Two battery packs lie side by side on a drone's flat tray, and something must keep them from sliding lengthwise.

Together the packs are 141 mm wide and weigh 2.7 kg. They rest on pads 2 mm above the tray. Straps hold them down but can slip along. Allow 80 N against one end in a hard landing, and 2 mm of foam between pack and stop, so that the soft case isn't dented.

The packs are changed by hand from the rear, where they can be lifted 18 mm before they touch the cables above. The tray is 2 mm aluminium and reaches 39 mm past the packs at each end. You may drill it, but keep 12 mm clear at its outer edge. Need: 400 a year.

A low fence across the tray does the job, and standard angle gives it directly: 12 x 12 x 1.5 mm in 6061-T6, sawn to 110 mm. It needs two drilled holes and blunt edges. The upright's top corners stand 2 mm past the packs' ends, 15.5 mm in from their sides: left sharp, they can slit a pack that is dragged over them, and a slit lithium pack can burn. So these two corners are rounded to 3 mm, and the sawn ends and the top edge are broken by 0.5 mm.

The height is a compromise. The packs start 2 mm up, so a 12 mm stop overlaps them by 10 mm. They clear it when lifted 11 mm, within the 18 mm there is. The upright leg gives the foam a flat, smooth face, and 110 mm of length bears on both packs.

If all 80 N pressed on the upright's top edge, it would bend at the root with 80 x 10.5 = 840 N mm, or 20 MPa.

Two 3.4 mm holes, 68 mm apart and 7 mm from the upright's face, take M3 screws through the tray.

The model, in CadQuery:

```python
"""Battery stop. An angle across the tray at each end of the packs."""

import cadquery as cq

M3_CLEAR = 3.4
STOP_W = 12
STOP_T = 1.5
STOP_L = 110
STOP_CORNER = 3  # soft packs are lifted over the top corners
STOP_BREAK = 0.5
STOP_SCREWS = (68, 7)
STOP_DRILLED = [(s * STOP_SCREWS[0] / 2, STOP_SCREWS[1], 0) for s in (1, -1)]

stop = (
    cq.Workplane("YZ")
    .polyline(
        [
            (0, 0),
            (STOP_W, 0),
            (STOP_W, STOP_T),
            (STOP_T, STOP_T),
            (STOP_T, STOP_W),
            (0, STOP_W),
        ]
    )
    .close()
    .extrude(STOP_L / 2, both=True)
    .edges("|Y and >Z")
    .fillet(STOP_CORNER)
)

# Picked at the sawn ends, the break runs on round the corners and along the top
stop = (
    stop.edges()
    .filter(lambda e: abs(e.Center().x) > 1 and e.Center().z < STOP_W / 2)
    .chamfer(STOP_BREAK)
)

stop = (
    stop.copyWorkplane(cq.Workplane("XY", origin=(0, 0, STOP_T)))
    .pushPoints(STOP_DRILLED)
    .hole(M3_CLEAR)
)

result = stop
```
